This slide carries a robot's tool along a covered ball screw axis. Heights from the axis's base, widths from its centreline, lengths from the slide's middle (mm).
- Four guide blocks, 27 wide, tops at 22, centres ±27 by −24.5 and +14.5; M3 threads on 20 x 15. Those at +27 are the reference.
- Nut, axis at 35: body 28 x 37; flange 48, cut to 31 wide, 10 thick, at the + end; M4 on a 38 circle, 30° either side of vertical.
- Fixed cover above: edges at ±40.5, underside 56.5 there and 63 within ±27, top 66. Trough walls: inside ±40.8, top 42. Sensors outside the − wall: from 51.3 outward, top 49.6.
- Tool face at 70: M5 at ±47.5 by ±35; 5 mm pins at ±47.5, fitted by hand.
- End blocks, ±39.5 wide, stand 55 from the middle at stroke end. Two 10 x 20 bumpers per end, 5 mm stems, touch 8 later.
- Flag: M3 at ±12, height 61.5. Cable bracket, + side: M4 at +25, 4 mm dowel at −25, height 57.3.
- Payload 5 kg, thrust 475 N; 500 yearly.

The tool face lies above a cover that doesn't move, so the slide has to reach round it. Two ears, 43 to 52 mm from the centreline, pass the cover 2.5 mm clear and join below it through a core whose deck is at 55 mm. That shape is constant lengthways: extruded 6063-T6, then milled and bored.

A keel hangs between the guide blocks. Its + side bears on the reference blocks and squares the slide; its other side is cut back 0.3 mm so that it can't jam.

The nut sits in a 28.3 mm bore, loose enough to centre itself, with its flange sunk in a 33 mm notch.

The core is 84 mm long. Pockets 15 mm deep leave each bumper 5 mm proud: 42 + 5 + 8 = 55. The ears are 90 mm long, which leaves 10 mm from the tool's M5 threads to their ends; in a hard overrun they pass beside the end blocks.

One pin gets a round hole, the other a slot 6 mm long. An m6 pin is 5.004 to 5.012 mm, so in the usual 5 H7, 5.000 to 5.012 mm, it can be 0.012 mm too thick to go in by hand. The hole and the slot's width are therefore 5 E7, 5.020 to 5.032 mm, which leaves every pin 0.008 to 0.028 mm of play. The outer guide screws leave only 39.5 − 37 − 1.7 = 0.8 mm of wall; they clamp and don't locate.

The model, in CadQuery:

```python
"""Y carriage. A tool's two 5 m6 pins go into a hole and a slot by hand."""

import math
import cadquery as cq

UP = (0, 0, 1)
AHEAD = (0, 1, 0)
RIGHT = (1, 0, 0)
SIDES = (-1, 1)
PITCH = {3: 0.5, 4: 0.7, 5: 0.8}
CLEAR = {3: 3.4, 4: 4.5, 5: 5.5}
HEAD_BORE = {3: 6.2, 4: 8, 5: 10}
LEAD_IN = 0.5
DOWEL_GRIP = 0.02
E7 = 0.026  # a tool's dowel holes, 5 E7 of ISO 286: H7 would be too tight for some m6 pins
AXIS_Z = 35
Y_EARS = 90
Y_CORE = 84  # the Y carriage's ears reach past its core, beside the bearing blocks
Y_BUFFER = 5  # how far the bumpers stand out of the carriage
SEAT_Z = 9
RAIL_X = 27
BLOCK_W = 27
BLOCK_H = 13
BLOCK_SPAN = 20
GUIDE_SPAN, GUIDE_PLACES = 15, (-24.5, 14.5)  # a block's holes along the rail, and where the blocks stand
TABLE_Z, EAR_IN, EAR_OUT, EAR_FOOT_Z, WING_HALF = 70, 43, 52, 53, 50
WING_Z, DECK_Z, CORE_HALF, KEEL_Z, BLOCK_SEAT_Z, CUT_BACK_HALF = 43, 55, 39.5, 14.5, 44, 41
KEEL_HALF, KEEL_RELIEF, KEEL_LEAD = RAIL_X - BLOCK_W / 2, 0.3, 1  # the keel lies against the master rail's blocks and clears the others
UNDER_Z = SEAT_Z + BLOCK_H
EAR_X = (EAR_IN + EAR_OUT) / 2
SHAFT_ROOM, NOTCH_HALF, SPINE_HALF, SPINE_Z = 26, 16.5, 13, 57
CHAMBER_W, CHAMBER_H, CHAMBER_Z, CHAMBER_R = 10, 12, 46, 2
TOOL_HOLES = [(side * EAR_X, y) for side in SIDES for y in (-35, 35)]
TOOL_DOWELS = [(side * EAR_X, 0) for side in SIDES]
TOOL_THREAD, DOWEL_DEPTH, DOWEL_SLOT = 12, 7, 6
BRACKET_HOLE_Y, BRACKET_HOLE_Z = 25, 57.3  # the chain bracket's screw, outboard of the middle
FLAG_HOLE_Y, FLAG_HOLE_Z = 12, 61.5
BUMPER_L = 20
BUMPER_Z = 30.5
BUMPER_ROOM = 13
STEM_D = 5
STEM_L = 5
NUT_D = 28
NUT_L = 37
FLANGE_T = 10
FLANGE_Y = Y_CORE / 2 - FLANGE_T
NUT_PCD = 38
NUT_THREAD = 9
NUT_SEAT_D = NUT_D + 0.3  # the nut centres itself next to the floating bearing before its flange is tightened
NUT_HOLES = [(NUT_PCD / 2 * math.cos(math.radians(a)), NUT_PCD / 2 * math.sin(math.radians(a))) for a in (60, 120, 240, 300)]


def facing(point, out=UP):
    """A workplane on a face; its z points out of the metal."""
    return cq.Workplane(cq.Plane(point, AHEAD if out[0] else RIGHT, out))


def mouths(part, points, origin, out=UP):
    return part.copyWorkplane(facing(origin, out)).pushPoints(points)


def both_sides(half):
    """A symmetric outline from its right half, listed from the bottom up."""
    return half + [(-x, z) for x, z in reversed(half)]


def seat(places, d, depth):
    """A bore with its lead-in."""
    return places.cskHole(d, d + 2 * LEAD_IN, 90, depth)


def tapped(places, d, depth):
    """A blind thread; the tap drill goes two pitches deeper."""
    return places.cboreHole(d - PITCH[d], d, depth, depth + 2 * PITCH[d])


guide_screws = [
    (side * RAIL_X + a * BLOCK_SPAN / 2, y + b * GUIDE_SPAN / 2)
    for side in SIDES for y in GUIDE_PLACES for a in SIDES for b in SIDES
]

carriage = (
    cq.Workplane("XZ")
    .polyline(both_sides([
        (KEEL_HALF - KEEL_LEAD, KEEL_Z), (KEEL_HALF, KEEL_Z + KEEL_LEAD), (KEEL_HALF, UNDER_Z), (CORE_HALF, UNDER_Z), (CORE_HALF, WING_Z), (WING_HALF, WING_Z),
        (WING_HALF, EAR_FOOT_Z - (EAR_OUT - WING_HALF)), (EAR_OUT, EAR_FOOT_Z), (EAR_OUT, TABLE_Z), (EAR_IN, TABLE_Z), (EAR_IN, DECK_Z),
        (SPINE_HALF, DECK_Z), (SPINE_HALF, SPINE_Z)]))
    .close()
    .moveTo(0, AXIS_Z)
    .circle(SHAFT_ROOM / 2)
    .extrude(Y_EARS / 2, both=True)
)
chamber = cq.Workplane("XY").box(CHAMBER_W, Y_EARS, CHAMBER_H).edges("|Y").fillet(CHAMBER_R)
for side in SIDES:
    carriage = carriage.cut(chamber.translate((side * RAIL_X, 0, CHAMBER_Z)))

carriage = carriage.cut(
    cq.Workplane("XY", origin=(-KEEL_HALF, 0, KEEL_Z))
    .box(2 * KEEL_RELIEF, Y_EARS, UNDER_Z - KEEL_Z, centered=(True, True, False))
)
# notch for the nut's flange
carriage = carriage.cut(
    cq.Workplane("XY", origin=(0, FLANGE_Y, 0))
    .box(2 * NOTCH_HALF, Y_EARS, TABLE_Z, centered=(True, False, False))
)
nut_face = (0, FLANGE_Y, AXIS_Z)
carriage = seat(mouths(carriage, [(0, 0)], nut_face, AHEAD), NUT_SEAT_D, NUT_L + 1)
carriage = tapped(mouths(carriage, NUT_HOLES, nut_face, AHEAD), 4, NUT_THREAD)
carriage = mouths(carriage, guide_screws, (0, 0, DECK_Z)).cboreHole(
    CLEAR[3], HEAD_BORE[3], DECK_Z - BLOCK_SEAT_Z, DECK_Z - UNDER_Z
)
carriage = tapped(mouths(carriage, TOOL_HOLES, (0, 0, TABLE_Z)), 5, TOOL_THREAD)

for side in SIDES:
    # the floors of the pockets in one end of the carriage
    floor = (0, side * (Y_CORE / 2 + Y_BUFFER - BUMPER_L), BUMPER_Z)
    bumpers = [(-RAIL_X, 0), (RAIL_X, 0)]
    carriage = mouths(carriage, bumpers, floor, (0, side, 0)).circle(BUMPER_ROOM / 2).cutBlind(BUMPER_L)
    carriage = seat(mouths(carriage, bumpers, floor, (0, side, 0)), STEM_D, STEM_L + 1)
    carriage = mouths(
        carriage, [(-FLAG_HOLE_Y, 0), (FLAG_HOLE_Y, 0)], (side * EAR_OUT, 0, FLAG_HOLE_Z), (side, 0, 0)
    ).hole(3, EAR_OUT - EAR_IN)

for side in SIDES:
    carriage = carriage.cut(
        cq.Workplane("XY", origin=(0, side * Y_EARS / 2, 0))
        .box(2 * CUT_BACK_HALF, Y_EARS - Y_CORE, TABLE_Z, centered=(True, True, False))
    )

# a blind dowel hole; the drill goes 1 deeper
carriage = seat(mouths(carriage, TOOL_DOWELS[:1], (0, 0, TABLE_Z)), 5 + E7, DOWEL_DEPTH)
carriage = mouths(carriage, TOOL_DOWELS[:1], (0, 0, TABLE_Z)).hole(5 - 0.2, DOWEL_DEPTH + 1)

carriage = (
    mouths(carriage, TOOL_DOWELS[1:], (0, 0, TABLE_Z))
    .slot2D(DOWEL_SLOT, 5 + E7)
    .cutBlind(-DOWEL_DEPTH)
    .edges(cq.selectors.BoxSelector(
        (EAR_IN + 0.5, -4, TABLE_Z - 0.1), (EAR_OUT - 0.5, 4, TABLE_Z + 0.1), boundingbox=True))
    .chamfer(LEAD_IN)
)

bracket_face = (EAR_OUT, 0, BRACKET_HOLE_Z)
carriage = mouths(carriage, [(BRACKET_HOLE_Y, 0)], bracket_face, RIGHT).hole(4, EAR_OUT - EAR_IN)
carriage = seat(mouths(carriage, [(-BRACKET_HOLE_Y, 0)], bracket_face, RIGHT), 4 - DOWEL_GRIP, EAR_OUT - EAR_IN)

result = carriage
```
